- A bearing for the free end of a small cord winch, whose other end sits on a gearmotor's shaft.
- Journal: stainless steel, 4.97 mm in diameter and 5.5 mm long, with a 0.4 mm chamfer at its end. A 13 mm flange stands at its root.
- Radial load up to 340 N, always from one side; up to 64 rpm, both ways, with long holds at standstill.
- Housing: a boss of sintered nylon, 12 mm across and 7 mm deep, whose hole can be made to suit. Such holes are true to a few tenths of a millimetre only, yet the bearing must line up with the motor.
- The bearing enters the boss on the journal, together with the motor.
- Greased once; indoor dust. Sixty a year.

Slow turning under a steady side load suits a solid, greased bronze bush better than balls, which would hardly fit the boss. The bore is reamed to 5 mm and leaves 0.03 mm on the journal.

The bush is 5 mm long and stands 0.5 mm off the flange, so it ends level with the journal's tip. Over the 4.6 mm of full journal the pressure is 340 / (5 x 4.6) = 15 MPa, at under 0.02 m/s.

A press fit would copy the nylon hole's error into the bearing. I keep the outside plain at 7 mm, loose in its hole. I ask the boss's designer for a hole of 8 mm: that gives 0.5 mm all round, and leaves 2 mm of nylon. As drawn, the hole is 7.3 mm and leaves 0.15 mm all round, less than the few tenths by which it may be out, so it could still push bush and journal out of line. It must be widened before the boss is sintered. Once the motor is screwed fast, epoxy paste, which doesn't run out of so wide a gap, beds the bush where the journal holds it. The 1 mm wall is only pressed between the journal and its bed.

One outer edge has a 0.3 mm chamfer, to lead it into the boss. It is turned, reamed and parted from bar.

The model, in OpenSCAD:

```openscad
// Large tip bush.

$fn = 96;

journal = 5;
bush = 7;
bush_length = 5;
BUSH_LEAD_IN = 0.3;
eps = 0.01;

difference() {
    rotate_extrude()
        polygon([
            [0, 0],
            [bush / 2, 0],
            [bush / 2, bush_length - BUSH_LEAD_IN],
            [bush / 2 - BUSH_LEAD_IN, bush_length],
            [0, bush_length]
        ]);
    translate([0, 0, -eps])
        cylinder(h = bush_length + 2 * eps, r = journal / 2);
}
```
